This cap closes the aft end of a dry electronics bottle at 2,000 m, where the sea presses with 20 MPa (30 MPa at proof), and 25 are needed a year. The aluminium tube is 190 mm outside, with a 157 bore 30 deep and three M8 threads on a 175 circle at 90°, 200° and 340°; inside, the cap holds a power converter that sheds about 25 W, on four M3 screws 50.8 × 48.26 apart centred 35 above the axis, a chassis with a compass on three M5 screws 42 apart, 15.5 below the axis, and an M4 earth lug. Outside it takes a 50 mm zinc anode on an M6 screw, and one 5/8-18 and six 7/16-20 UNF sea connectors with plugs 28 and 22 across, and crews must be able to draw it off on deck.

Aluminium 6061-T6 matches the tube and carries the converter's heat to the sea. The cap is turned, then drilled and tapped.

A 20 mm flange and a solid 26 mm spigot make 46 mm. As a disc on its rim it sees 1.24 × 30 × (78.5 / 46)² = 108 MPa at proof. The row of three ports raises that to about 140 MPa, half of yield.

The 156.9 mm spigot has two grooves for 4 mm O-rings, each squeezed to 3.2 mm, or 20%. The uneven screw holes let the cap, and so the compass, go back one way only. Between them are three M8 jacking threads that push the cap off the tube.

The closest ports are 36 mm apart, so 22 mm plugs leave 14 mm for fingers. The anode sits 45 mm above the axis. All inner threads are blind, so only the connectors open a way into the dry space.

CAD program (CadQuery, mm):

```python
"""Connector cap. Its ports take bulkhead connectors, 5/8-18 UNF for the tow lead and 7/16-20 UNF for the rest. Its x points to starboard, its y up and its z astern, from the middle of the tube's end face. PORTS gives how far each port lies to port of the axis and above it."""

import math
import cadquery as cq

CLEAR = {3: 3.2, 5: 5.5, 6: 6.6, 8: 9, 10: 11}
SIDES = (-1, 1)
BOTTLE_D = 190
SEAL_BORE = 157
CAP_T = 20
CAP_SPIGOT_L = 26
CAP_PLAY = 0.1
CAP_PCD = 175
CAP_SCREW_ANGLES = (90, 200, 340)  # uneven, so that the compass goes back one way only
GLAND = 3.2
GROOVE_W = 5.4
CAP_GROOVES = (9, 17)
MICRO_SHELL, TOW_SHELL = (11.11, 1.27, 9.85, 19, 15.88, 1.41), (15.88, 1.41, 14.5, 25, 22.23, 1.81)  # 7/16-20 and 5/8-18 UNF
PORTS = {"tow": (-48, 24), "option": (48, 24), "starboard": (-50, -32), "port": (50, -32), "projector": (0, -32), "ear 1": (-25, -58), "ear 2": (25, -58)}
PORT_THREAD = 15
AFT_ANODE_Z = 45
ANODE_THREAD = 12
TRAY_THREAD = 14
EARTH_SPOT = (48, 48)
EARTH_THREAD = 10
TRAY_SCREWS = [(y, -15.5) for y in (-42, 0, 42)]
CONVERTER_Z = 35
CONVERTER_THREAD = 8
CONVERTER_SCREWS = [(a * 25.4, b * 24.13) for a in SIDES for b in SIDES]  # half-brick


def sin(degrees):
    return math.sin(math.radians(degrees))


def cos(degrees):
    return math.cos(math.radians(degrees))


def circle_of(diameter, count, start=0):
    return [(diameter / 2 * cos(start + 360 * k / count), diameter / 2 * sin(start + 360 * k / count)) for k in range(count)]


def turned(profile):
    """A half section, as (radius, z), to revolve about z."""
    return cq.Workplane("XZ").polyline(profile).close()


def gland_groove(bore, z):
    """An O-ring groove's corners in a spigot, from the upper flank down."""
    rim, root = (bore - CAP_PLAY) / 2, bore / 2 - GLAND
    return [(rim, z + GROOVE_W / 2), (root, z + GROOVE_W / 2), (root, z - GROOVE_W / 2), (rim, z - GROOVE_W / 2)]


CAP_SCREWS, JACK_SCREWS = [(CAP_PCD / 2 * cos(angle), CAP_PCD / 2 * sin(angle)) for angle in CAP_SCREW_ANGLES], circle_of(CAP_PCD, 3, 30)


def end_cap():
    rim, spigot = BOTTLE_D / 2, (SEAL_BORE - CAP_PLAY) / 2
    grooves = [corner for z in CAP_GROOVES for corner in gland_groove(SEAL_BORE, -z)]
    return (
        turned([(0, CAP_T), (rim - 1, CAP_T), (rim, CAP_T - 1), (rim, 0), (spigot, 0), *grooves, (spigot, 1 - CAP_SPIGOT_L), (spigot - 1, -CAP_SPIGOT_L), (0, -CAP_SPIGOT_L)])
        .revolve(360, (0, 0, 0), (0, 1, 0))
        .faces(">Z").workplane(origin=(0, 0, CAP_T))
        .pushPoints(CAP_SCREWS).hole(CLEAR[8])
        .pushPoints(JACK_SCREWS).hole(8)
    )


def shell_of(port_name):
    return TOW_SHELL if port_name == "tow" else MICRO_SHELL


def inner_holes(spots, diameter, depth):
    """Blind holes' cores, from the spigot's end face up."""
    return cq.Workplane("XY", origin=(0, 0, -CAP_SPIGOT_L)).pushPoints(spots).circle(diameter / 2).extrude(depth)


CONVERTER_SPOTS = [(x, CONVERTER_Z + y) for x, y in CONVERTER_SCREWS]

part = end_cap().faces(">Z").workplane(origin=(0, 0, CAP_T))
for name, (y, z) in PORTS.items():
    thread_d, _, drill, *_ = shell_of(name)
    part = part.pushPoints([(-y, z)]).cboreHole(drill, thread_d, PORT_THREAD)

result = (
    part.pushPoints([(0, AFT_ANODE_Z)]).hole(6, ANODE_THREAD)
    .cut(inner_holes(CONVERTER_SPOTS, 3, CONVERTER_THREAD))
    .cut(inner_holes(TRAY_SCREWS, 5, TRAY_THREAD))
    .cut(inner_holes([EARTH_SPOT], 4, EARTH_THREAD))
)
```
